- First gear of a toy's wheel drive, on the motor's shaft.
- Datum: the motor's front face, measured along the shaft.
- Shaft: 2 mm, knurled, 9.5 mm long; it must not slip.
- Mating gear: 34 teeth, module 0.5, 20° pressure angle, acetal; centre distance 10.95 mm; its teeth lie from 8.6 to 10.6 mm.
- Tooth count: 9, set by the drive's ratio.
- The cover above begins at 11.2 mm. Below, another gear passes close to the shaft and ends at 5.9 mm.
- Speed up to 12,000 rpm; torque 0.6 mN m running, 3 mN m stalled.
- Greased, in a closed case, near a child's ears.
- Pressed on by hand press against a stop.
- 200,000 a year.

The shaft ends 1.1 mm short of the mating gear's outer face. A pinion only as wide as that gear would grip 0.9 mm of shaft. I make it 4.2 mm long, flush with the gear's outer face and reaching back toward the motor, so it grips 3.1 mm.

PA6 runs quietly against acetal and stretches over a press fit without cracking easily. The bore is 1.98 mm on the 2 mm shaft, with a small lead-in at the motor's end.

Nine standard teeth would be badly undercut. Shifting them out by 0.4 module thickens their roots and leaves 0.8 mm of wall between root and bore. The tip diameter is 5.8 mm. Stall puts only 3 / 2.25 = 1.3 N on a tooth.

The teeth are straight, so a two-plate mould forms them all in one half.

The part in CadQuery (millimetres):

```python
"""Pinion. z = 0 is its end toward the motor, 6.4 mm from the motor's front face; z runs outward along the shaft."""

import math
import cadquery as cq

PRESS = 0.02
MODULE, PINION_SHIFT, BACKLASH = 0.5, 0.4, 0.06
PINION_TIP, ROOT = 0.9, 1.35  # in modules: long teeth keep a contact ratio of 1.15 even with the centres 0.15 mm further apart than planned
STAGES = ((9, 34), (10, 36), (10, 36))
SHAFT_D = 2
WIDTHS = (3.6, 2.2, 2)


def sin(degrees):
    return math.sin(math.radians(degrees))


def cos(degrees):
    return math.cos(math.radians(degrees))


def pitch_r(teeth):
    return MODULE * teeth / 2


def toothed(teeth, width):
    """Involute teeth of 20 degrees, one centred on +x, shifted out."""
    pitch = pitch_r(teeth)
    base = pitch * cos(20)
    root = pitch - MODULE * (ROOT - PINION_SHIFT)
    tip = pitch + MODULE * (PINION_TIP + PINION_SHIFT)
    middle = (base + tip) / 2

    def involute(r):
        a = math.acos(min(base / r, 1))
        return math.tan(a) - a

    def half(r):
        thickness = MODULE * (math.pi / 2 + 2 * PINION_SHIFT * math.tan(math.radians(20))) - BACKLASH
        return math.degrees(thickness / (2 * pitch) + involute(pitch) - involute(r))

    def point(r, side, k):
        a = 360 * k / teeth + side * half(r)
        return r * cos(a), r * sin(a)

    profile = cq.Workplane("XY").moveTo(*point(root, -1, 0))
    for k in range(teeth):
        if k:
            profile = profile.lineTo(*point(root, -1, k))
        profile = (
            profile.lineTo(*point(base, -1, k))
            .threePointArc(point(middle, -1, k), point(tip, -1, k))
            .lineTo(*point(tip, 1, k))
            .threePointArc(point(middle, 1, k), point(base, 1, k))
            .lineTo(*point(root, 1, k))
        )
    return profile.close().extrude(width)


TIGHT = SHAFT_D - PRESS
PINION_WIDTH = WIDTHS[1] + WIDTHS[2]  # it ends flush with the mating gear, and reaches back toward the motor to grip its shaft


def make_pinion():
    """The toothed rim with its bore, and a lead-in at the foot of the bore."""
    return (
        toothed(STAGES[0][0], PINION_WIDTH)
        .faces(">Z")
        .workplane(origin=(0, 0, 0))
        .hole(TIGHT)
        .faces("<Z")
        .edges(cq.selectors.NearestToPointSelector((0, 0, 0)))
        .chamfer(0.1)
    )


result = make_pinion()
```
